This is the weighing pan of a 120 g balance. Vessels with feet up to 65 mm across stand on it, and users take it off to wash it.

The pan lies loose on a flat round carrier, 78.2 mm across, whose edge has a 1.5 mm radius and is 3.5 mm deep. It must stay centred there. Take the carrier's top face as z 0. A draft ring surrounds the pan with an inner diameter of 92 mm; its ridge tops out near z -2 and its floor is at z -16. Pan and carrier sink 2 mm when overloaded, and the pan must never touch the ring. Loads are 1.2 N in use and 30 N from a leaning hand. The pan must not respond to magnets, and its own weight counts against the weighing system, so keep it below 40 g. 3,000 a year.

A shallow cup turned upside down does the job: the face carries the vessel and the skirt centres it on the carrier. I draw it from 0.6 mm stainless 316L in one stroke, trim the edge and polish it. It washes well and stays practically non-magnetic when drawn; 304 would turn slightly magnetic at the corner and in the skirt, where the draw works it most.

The pan is 80 mm across. That leaves 0.3 mm of play round the carrier and 6 mm to the draft ring. The inside corner radius is 1.2 mm, smaller than the carrier's 1.5 mm, so the face lies flat and doesn't ride on the corner. The flat is 76 mm across, enough for 65 mm feet. The carrier supports nearly the whole face, so thin sheet can take the leaning hand. With a 7 mm skirt the pan weighs about 31 g, and its edge stays more than 7 mm above the ring's floor when it sinks.

The part in CadQuery (millimetres):

```python
"""Pan. Lies face down: z runs from the weighing face into the skirt."""

import cadquery as cq

PAN_D = 80
PAN_H = 7
PAN_T = 0.6
PAN_R = 1.2

result = (
    cq.Workplane("XY")
    .circle(PAN_D / 2)
    .extrude(PAN_H)
    .faces("<Z")
    .edges()
    .fillet(PAN_R + PAN_T)
    .faces(">Z")
    .shell(-PAN_T)
)
```
